Side wall of a tracked carrier's closed hull; it carries one track's running gear. x runs forward from the deck's middle, z up from the ground, in mm.

- Closes a 3 mm tub: floor underside z 120, end walls x ±480, front lower corner sloped 28 x 28.
- Backed by a box beam, x −504 to 368, z 50 to 120, 30 deep with 2 mm walls. The six lower wheel spigots run through it and are welded at both ends.
- Deck rests at z 378. Rain collecting at z 367 must run off.
- Wheel spigots 27.7: (−478, 85), (−314, 79), (−150, 79), (14, 79), (178, 79), (342, 85), (4, 280).
- Tensioner spigots 17.7: (−348, 199), (−314, 257), (−275, 187).
- Guard spigots 10: (−254, 263), (93, 263), (267, 263), (−367, 153), (−70, 153), (227, 153).
- Drive at (403, 225): pilot 60, four M10 on a 70 square, two M8 at (−20, ±55.5) from it.
- Up to 6.9 kN on one wheel, at the track's middle, 73 mm outside this wall. Outdoors; 600 a year.

Everything on this wall depends on where its holes lie, so I cut outline and holes in one laser set-up, from flat S355 plate with no folds. Spigots then locate the welded bosses and posts without a jig for each. Their holes are 0.3 mm larger than the spigots.

The plate is 5 mm thick. A 6.9 kN bump acts 75.5 mm outside the plate's middle, and the beam's inner wall holds the spigot's far end 31.5 mm inside it. The beam behind so shares the bending, but the plate takes 6,900 x (75.5 + 31.5) / 31.5 = 23,400 N. The 27.7 mm spigot presses on it with 23,400 / (27.7 x 5) = 169 MPa, under half of the 355 MPa at which S355 yields.

The lower edge drops to z 50 as a skirt that covers the beam's full height and length. Along the sloped front the plate runs about 8 mm past the tub, which leaves a ledge for the weld. The lower corners are rounded to 5 mm.

The top edge is straight at z 378 to bear the deck. Two notches, 20 mm wide and 11 mm deep at x ±400, let the rain out at z 367.

The model, in FreeCAD:

```python
"""Hull side, drawn lying flat: x is as in the brief, y is the brief's z (height above the ground), and the thickness runs along z from 0."""

import math
import FreeCAD as App
import Part
from FreeCAD import Vector

SIDES = (-1, 1)
CLEAR = {3: 3.4, 4: 4.5, 5: 5.5, 6: 6.6, 8: 9, 10: 11, 16: 17}
BELT_T = 9
LUG_H = 15
WHEEL_D = 110
WHEEL_STEP = 164
ROAD_Z, END_LIFT = LUG_H + BELT_T + WHEEL_D / 2, 6
REAR_WHEEL = (-478, ROAD_Z + END_LIFT)
ROAD_WHEELS = [(REAR_WHEEL[0] + WHEEL_STEP * k, ROAD_Z) for k in range(1, 5)]
FRONT_WHEEL = (REAR_WHEEL[0] + 5 * WHEEL_STEP, ROAD_Z + END_LIFT)
LOWER_WHEELS = [REAR_WHEEL, *ROAD_WHEELS, FRONT_WHEEL]
IDLER, ROLLER, DRIVE = (-388, 261), (4, 280), (403, 225)
PILOT_PLAY = 0.3  # of a spigot in a laser-cut hole
BOSS_HOLE = 28
DECK_L = 960
END_X = DECK_L / 2
SIDE_T = 5
FLOOR_Z, HULL_TOP, SKIRT_Z, SKIRT_PAST, GLACIS = 120, 378, 50, 26, 28
BEAM_X = (REAR_WHEEL[0] - SKIRT_PAST, FRONT_WHEEL[0] + SKIRT_PAST)
LEDGE_TOP = 367
DRAIN_W, DRAIN_X = 20, (-400, 400)  # notches that let rain run off the lid
TENSION_SLOPE = 30  # the slide points down and forward, into the bend of the track
TENSION_CLAMPS = [(66, -34), (66, 34), (135, -8)]
CLAMP_HOLE = 18
GUARD_SCREWS = [(-254, 263), (93, 263), (267, 263), (-367, 153), (-70, 153), (227, 153)]
POST_SPIGOT = 10
UCF_BOLTS = 70
ADAPTER_PILOT = (60, 4.5)
ADAPTER_SCREWS = [(-20, -55.5), (-20, 55.5)]
ADAPTER_HOLE = 8.5


def polar(r, degrees, about=(0, 0)):
    return about[0] + r * math.cos(math.radians(degrees)), about[1] + r * math.sin(math.radians(degrees))


def square(side, about=(0, 0)):
    return [(about[0] + a * side / 2, about[1] + b * side / 2) for a in SIDES for b in SIDES]


def on_slide(along, beside=0):
    """(x, z) of a place of the tensioner."""
    return polar(beside, 90 - TENSION_SLOPE, polar(along, -TENSION_SLOPE, IDLER))


CLAMP_HOLES = [on_slide(*spot) for spot in TENSION_CLAMPS]


def upright_edges(shape):
    return [e for e in shape.Edges if e.BoundBox.ZLength > SIDE_T / 2]


def holes(diameter, places):
    return [Part.makeCylinder(diameter / 2, SIDE_T, Vector(x, y, 0)) for x, y in places]


def drain(x):
    notch = Part.makeBox(DRAIN_W, 2 * (HULL_TOP - LEDGE_TOP), SIDE_T, Vector(x - DRAIN_W / 2, LEDGE_TOP, 0))
    return notch.makeFillet(4, upright_edges(notch))


def hull_side():
    tail, chin = BEAM_X
    corners = [(-END_X, HULL_TOP), (-END_X, FLOOR_Z + 15), (tail, FLOOR_Z), (tail, SKIRT_Z), (chin, SKIRT_Z),
               (END_X - GLACIS, FLOOR_Z - 10), (END_X, FLOOR_Z + GLACIS - 10), (END_X, HULL_TOP)]
    outline = Part.makePolygon([Vector(x, y, 0) for x, y in corners + corners[:1]])
    sheet = Part.Face(outline).extrude(Vector(0, 0, SIDE_T))
    sheet = sheet.makeFillet(5, [e for e in upright_edges(sheet) if e.CenterOfMass.y < HULL_TOP - 1])

    cutters = [drain(x) for x in DRAIN_X]
    cutters += holes(BOSS_HOLE, [*LOWER_WHEELS, ROLLER])
    cutters += holes(CLAMP_HOLE, CLAMP_HOLES)
    cutters += holes(POST_SPIGOT + PILOT_PLAY, GUARD_SCREWS)
    cutters += holes(ADAPTER_PILOT[0] + PILOT_PLAY, [DRIVE])
    cutters += holes(CLEAR[10], square(UCF_BOLTS, DRIVE))
    cutters += holes(ADAPTER_HOLE, [(DRIVE[0] + x, DRIVE[1] + y) for x, y in ADAPTER_SCREWS])
    return sheet.cut(cutters)


result = hull_side()
Part.show(result)
```
